Three straps of a worn unit's vest meet on the left of the chest. Design the soft panel they are sewn to, so that they don't cut in. 20 a year, washable, worn over a shirt.

Measure across from the front centreline and up from the chest buckle. The chest strap, 20 mm wide, runs at height 0 and its sewn end lies 85 mm from the centre; its buckle is 48 mm long, on the centreline. The shoulder strap, 20 mm wide, comes straight down 72 mm from the centre; its adjuster is centred at height 56 and its sewn end is 44 mm below that. The side strap, also 20 mm, climbs forward round the flank at 30 degrees and ends at height 11, about 8 mm before the body's front corner.

The body there is a 60 mm flat flank, then a quarter turn at 76 mm radius, then a flat front. Pull is about 40 N from the shoulder strap.

The panel must spread strap loads, breathe and survive washing. Knitted spacer fabric, 4 mm thick, does this in one layer, and 40 N is light for a sewn strap. It is cut flat and takes the body's curve when worn.

The front edge stops 54 mm from the centreline, leaving room for the 48 mm buckle with webbing showing on both sides. That still gives the chest strap about 31 mm of overlap to sew.

At the front the panel is 76 mm high, from 22 mm below the buckle's height to 54 above. The shoulder strap can then be sewn down below its adjuster and ends just above the chest strap, so the two seams do not pile up.

From there the panel runs round the front corner on to the flank, far enough to lie under the last part of the side strap. Its rear end slants and drops lower, because that strap arrives from below. Corners are rounded to 12 mm so that binding can follow them.

The part in build123d (millimetres):

```python
"""Left chest pad.

The flat outline is measured along the fabric from the middle of the back, which puts the front centreline at 489.6,
and up, with the chest buckle at 150. In the rolled solid x runs from the centreline to the wearer's left, y up
(the buckle again at 150) and z forward.
"""

import functools
import math
from build123d import *

UP = (0, 0, 1)
FACING = 4
LINING = 6
TORSO = [(73, 85, 90), (60, 70, 90)]
CHEST_PAD = [(236, 124), (256, 112), (330, 128), (436, 128), (436, 204), (330, 196), (246, 160)]


def rounded(points, radius):
    """A polygon with rounded corners; a third number in a point is that corner's own radius."""
    with BuildSketch() as outline:
        with BuildLine():
            Polyline([p[:2] for p in points], close=True)
        make_face()
        for x, y, *own in points:
            if size := (own or [radius])[0]:
                fillet(outline.vertices().sort_by_distance((x, y, 0))[0], size)
    return outline.sketch


def laid_on(way, thick, lift):
    """The way of a layer that lies lift further out."""
    return [(flat, radius + lift, angle) for flat, radius, angle in way], thick, lift


def roll_zones(layer):
    """Each roll of a layer: where it starts in the flat, its length, inner radius and angle."""
    zones, run = [], 0
    for flat, radius, angle in layer[0]:
        long = math.radians(angle) * (radius + layer[1] / 2)
        zones.append((run + flat, long, radius, angle))
        run += flat + long
    return zones


def rolled_frame(layer, a):
    """Where the flat's point (a, 0) on the outer face lies once rolled; the rolls are mirrored about a = 0."""
    frame, done, way = Location(), 0, math.copysign(1, a)
    for start, long, radius, angle in roll_zones(layer):
        if abs(a) > start:
            share, outer = min((abs(a) - start) / long, 1), radius + layer[1]
            frame *= Pos(way * (start - done), 0, outer) * Rot(0, -way * angle * share, 0) * Pos(0, 0, -outer)
            done = start + share * long
    return frame * Pos(way * (abs(a) - done), 0, 0)


def rolled_point(layer, a, b, z):
    return (rolled_frame(layer, a) * Pos(0, b, z)).position


def rolled_edge(layer, edge, z):
    count = max(int(edge.length / 4), 6)
    return Edge.make_spline([rolled_point(layer, p.X, p.Y, z) for p in (edge @ (k / count) for k in range(count + 1))], parameters=list(range(count + 1)))


def panel(outline, layer):
    """A flat outline rolled along a way, its edges square to the sheet."""
    box, thick = outline.bounding_box(), layer[1]
    first, last = box.min.X - 2, box.max.X + 2
    cuts = sorted({first, last, *(a for start, long, *_ in roll_zones(layer) for a in (start, start + long, -start, -start - long) if first < a < last)})
    edges = [Edge.make_line(*(rolled_point(layer, a, box.min.Y - 2, z) for z in (0, thick))) for a in (first, last)]
    for a, b in zip(cuts, cuts[1:]):
        for z in (0, thick):
            p, q, r = (rolled_point(layer, s, box.min.Y - 2, z) for s in (a, (a + b) / 2, b))
            edges.append(Edge.make_line(p, r) if ((p + r) / 2 - q).length < 1e-6 else Edge.make_three_point_arc(p, q, r))
    sheet = Solid.extrude(Face(Wire(edges)), (0, box.size.Y + 4, 0))
    knife = Shell([Face.make_surface_from_curves(rolled_edge(layer, e, -1), rolled_edge(layer, e, thick + 1)) for e in outline.face().outer_wire().edges()])
    with BuildPart() as piece:
        add(min(sheet.split(knife, Keep.ALL), key=lambda s: s.bounding_box().size.Y))
        for eye in outline.face().inner_wires():  # any holes must lie in the flat middle; this pad has none
            extrude(Face(eye), amount=thick, dir=UP, mode=Mode.SUBTRACT)
    return piece.part


TORSO_PAD = laid_on(TORSO, FACING, LINING)


def chest_pad_outline():
    return rounded(CHEST_PAD, 12)


@functools.cache
def make_left_chest_pad():
    return panel(chest_pad_outline(), TORSO_PAD)


result = make_left_chest_pad()
```
